In a toy's walking leg, this link takes the crank's motion to a rocker and to the leg itself. Datum: crank pin centre, x along the link, in mm.
- Crank pin: 5.5 shoulder, 2.9 long between gear face and flange.
- Rocker at x 18 and leg at x 39, both 3 thick, lying side by side in the next layer outward.
- Each has a 3.8 eye with a key slot, 5.7 × 2.1 overall. The rocker's slot lies along the rocker, the leg's at 135 degrees to its thigh line.
- In walking, the rocker stands at 40 to 81 degrees to this link and the thigh line at 50 to 108.
- Assembled and parted by a child without tools.
- A jammed leg puts 19 N on the crank eye, in any direction in the link's plane.
- 800,000 a year.

The key slots ask for bayonets, so I mould a stud at each outer pivot: 3.6 mm across, with two lugs 5.4 mm over their tips. The lugs lie along the link. They pass the rocker at 0 degrees and the leg at 135, neither of which walking reaches. Beneath them is 3.4 mm for a 3 mm link.

At 800,000 a year side slides in the mould would be a burden. Two D-shaped holes beside each stud let plain core pins form the undersides of the lugs.

The blade is 6.4 × 2 mm, with 2.5 mm thick pads at the pivots. The worst bending is where the blade meets the elbow's pad: 19 N × 14.2 mm = 270 N mm on the crank's side, and about 280 N mm on the other. The blade has 13.6 mm³, so the stress is about 20 MPa, which ABS stands. The crank eye is 5.7 mm, 0.2 mm over its pin.

The part in CadQuery (millimetres):

```python
"""Connecting rod."""

import math
import cadquery as cq

DRAFT, SLIGHT_DRAFT = 1, 0.6
PLAY = 0.2  # on the diameter of a moulded pivot, and between links
LEAD_IN = 0.3
TAPER = math.tan(math.radians(SLIGHT_DRAFT))  # of the studs
ROD_ELBOW, ROD_L = 18, 39
ROD_T = 2.5
LEG_T = 3
STUD_D = 3.6
LUG_L, LUG_W, LUG_H = 5.4, 1.8, 1.6
LUG_PIN_D, LUG_PIN_AT, STUD_FLAT = 2.3, 1.9, 1.5  # the two holes through which the mould forms the lugs
BLADE_T = 2
KNEE_D = 7.6
BIG_EYE_D = 9.2
ROD_W = 6.4
SHOULDER_D = 5.5


def lug_pins(height):
    """The two D pins of the mould that pass through a link and form the undersides of its lugs."""
    half_flat = math.sqrt((LUG_PIN_D / 2) ** 2 - (LUG_PIN_AT - STUD_FLAT) ** 2)
    pin = (
        cq.Workplane("XY")
        .moveTo(STUD_FLAT, -half_flat)
        .threePointArc((LUG_PIN_AT + LUG_PIN_D / 2, 0), (STUD_FLAT, half_flat))
        .close()
        .extrude(height, taper=SLIGHT_DRAFT)
    )
    return pin.union(pin.rotate((0, 0, 0), (0, 0, 1), 180))


def stud(foot, under_lugs):
    """A bayonet stud that stands on z = foot, its lugs along x."""
    high = under_lugs + LUG_H - foot
    top_r = STUD_D / 2 - high * TAPER
    post = (
        cq.Workplane("XZ", origin=(0, 0, foot))
        .polyline(
            [
                (0, 0),
                (STUD_D / 2, 0),
                (top_r + LEAD_IN * TAPER, high - LEAD_IN),
                (top_r - LEAD_IN, high),
                (0, high),
            ]
        )
        .close()
        .revolve(360, (0, 0, 0), (0, 1, 0))
    )
    lugs = (
        cq.Workplane("XY", origin=(0, 0, under_lugs))
        .slot2D(LUG_L, LUG_W)
        .extrude(LUG_H - LEAD_IN - 0.1, taper=5 * DRAFT)
    )
    return post.union(lugs)


LINK_STUD_H = ROD_T + LEG_T + 2 * PLAY

rod = (
    cq.Workplane("XY", origin=(0, 0, ROD_T / 2))
    .rect(ROD_L, ROD_W, centered=(False, True))
    .extrude(BLADE_T / 2, both=True, taper=2 * DRAFT)
)
eyes = (
    cq.Workplane("XY", origin=(0, 0, ROD_T / 2))
    .circle(BIG_EYE_D / 2)
    .pushPoints([(ROD_ELBOW, 0), (ROD_L, 0)])
    .circle(KNEE_D / 2)
    .extrude(ROD_T / 2, both=True, taper=2 * DRAFT)
)
rod = rod.union(eyes)
rod = rod.cut(cq.Workplane("XY").circle((SHOULDER_D + PLAY) / 2).extrude(ROD_T))
for x in (ROD_ELBOW, ROD_L):
    rod = rod.union(stud(ROD_T, LINK_STUD_H).translate((x, 0, 0)))
    rod = rod.cut(lug_pins(LINK_STUD_H).translate((x, 0, 0)))

result = rod
```
